- Purpose: closes the top of a radio housing that is screwed under a drone's belly.
- Datum: the belly's flat underside, midway between the front two of four screw bosses; x backward.
- The bosses are 5.2 mm across and go down through the part, at x = 0 and 38 mm, 14 mm each side of the middle.
- The belly is 55 mm wide, with rounded edges, and flat for 48 mm. Farther out the part lies in the open, under the higher hull.
- The housing's rim lies 1.6 mm below the belly. Outside it runs from x = -9 to 48 mm and is 80 mm wide, narrowing to 66 mm behind x = 38 mm. Its walls are 1.5 mm thick. Its floor has six open cooling slots of 1.8 x 56 mm.
- Leads with plugs of 8.75 x 4.15 mm pass up at x = 0, 33 mm each side of the middle.
- The housing's screws clamp the part; it has none of its own.
- Spray from below. 6,000 a year.

This is a flat plate that fills the 1.6 mm between belly and rim, with the housing's outline. It is moulded in PC-ABS, tough enough for a part that sits low on the aircraft.

A lip 2 mm deep and 1.1 mm thick runs round inside the rim, 0.1 mm clear of the housing's wall. It locates the plate and gives spray a corner to turn.

Four 5.5 mm holes let the bosses through with 0.15 mm all round, so the bosses position the plate while the housing's screws hold it. Two slots of 11 x 5.8 mm pass the plugs already fitted to their leads. The slots stay clear of the lip.

Both slots lie outside the belly, though, and left bare each would have some 60 mm² open round its leads, where spray off the hull can run down into the radio. So each slot has a slit silicone grommet with a groove for the 1.6 mm plate. It is laid round the leads once the plugs are through, and pushed in from above before the plate goes up to the belly. In the groove it measures 11.2 x 6 mm, so that the slot presses the slit shut. Its lower flange is 1.2 mm wide along the slot's long sides, to hold it, and 0.6 mm at the ends; the lip lies 1.4 and 0.8 mm from the slot there, which leaves 0.2 mm clear. The plate cannot stop what comes in through the housing's floor.

All features run in one direction, so the mould needs no slides.

The part in build123d (millimetres):

```python
"""Radio lid. x points backward and z up; the middle between the front two bosses, on the belly's underside, lies at x = 28, z = -40.5."""

import math
from build123d import *

DRAFT = 1
RIB_DRAFT = 0.6
BOSS_D = 4.8
WALL = 1.6
KEEL_Z = -40.5
RADIO_BOSS_Z = -47.5
RADIO = [(19, -40), (66, -40), (66, -33), (76, -33), (76, 33), (66, 33), (66, 40), (19, 40)]
RADIO_SCREWS = [(x, y) for x in (28, 66) for y in (-14, 14)]
RADIO_LEADS, RADIO_WAY = [(28, -33), (28, 33)], (11, 5.8)  # the way passes a JST GH plug of six ways, 8.75 x 4.15; a slit silicone grommet then closes it round the leads


def outline(points, radius=0):
    """A closed outline with rounded corners."""
    turn = sum(a[0] * b[1] - a[1] * b[0] for a, b in zip(points, [*points[1:], points[0]]))
    with BuildSketch() as sketch:
        Polygon(*(points if turn > 0 else points[::-1]), align=None)
        if radius:
            fillet(sketch.vertices(), radius)
    return sketch.sketch


def panel(x0, x1, y0, y1, radius=0):
    return outline([(x0, y0), (x1, y0), (x1, y1), (x0, y1)], radius)


def drafted(sketch, z0, z1, angle=DRAFT):
    """The sketch raised or sunk from z0 to z1, narrowing on the way by the draft angle."""
    solids = []
    for face in sketch.faces():
        solid = Solid.extrude(face, (0, 0, abs(z1 - z0)))
        if angle:
            solid = solid.draft([f for f in solid.faces() if abs(f.normal_at().Z) < 0.5], Plane.XY, angle)
        solids.append(Pos(0, 0, z0) * (solid if z1 > z0 else solid.mirror(Plane.XY)))
    return solids[0] if len(solids) == 1 else Compound(solids)


def post(x, y, d, z0, z1, angle=RIB_DRAFT):
    """A round boss or core pin, d across at z0 and narrowing toward z1."""
    plane, high = Plane((x, y, z0), x_dir=(1, 0, 0), z_dir=(0, 0, z1 - z0)), abs(z1 - z0)
    return Solid.make_cone(d / 2, d / 2 - high * math.tan(math.radians(angle)), high, plane) if angle else Solid.make_cylinder(d / 2, high, plane)


def plug_way(x, y, length, width, z0, z1):
    """A slot through which a lead passes with its plug.."""
    return drafted(panel(x - length / 2, x + length / 2, y - width / 2, y + width / 2, 1.2), z0, z1, RIB_DRAFT)


def radio_plan(inset=0):
    with BuildSketch() as plan:
        add(outline(RADIO, 3))
        if inset:
            offset(amount=-inset)
    return plan.sketch


with BuildPart() as lid:
    add(drafted(radio_plan(), KEEL_Z, KEEL_Z - WALL, 0))
    with BuildSketch(Plane.XY.offset(KEEL_Z - WALL)):  # lip
        add(radio_plan(1.6))
        add(radio_plan(2.7), mode=Mode.SUBTRACT)
    extrude(amount=-2)
    add([*[post(x, y, BOSS_D + 0.7, KEEL_Z, RADIO_BOSS_Z, 0) for x, y in RADIO_SCREWS], *[plug_way(x, y, *RADIO_WAY, KEEL_Z, RADIO_BOSS_Z) for x, y in RADIO_LEADS]], mode=Mode.SUBTRACT)

result = lid.part
```
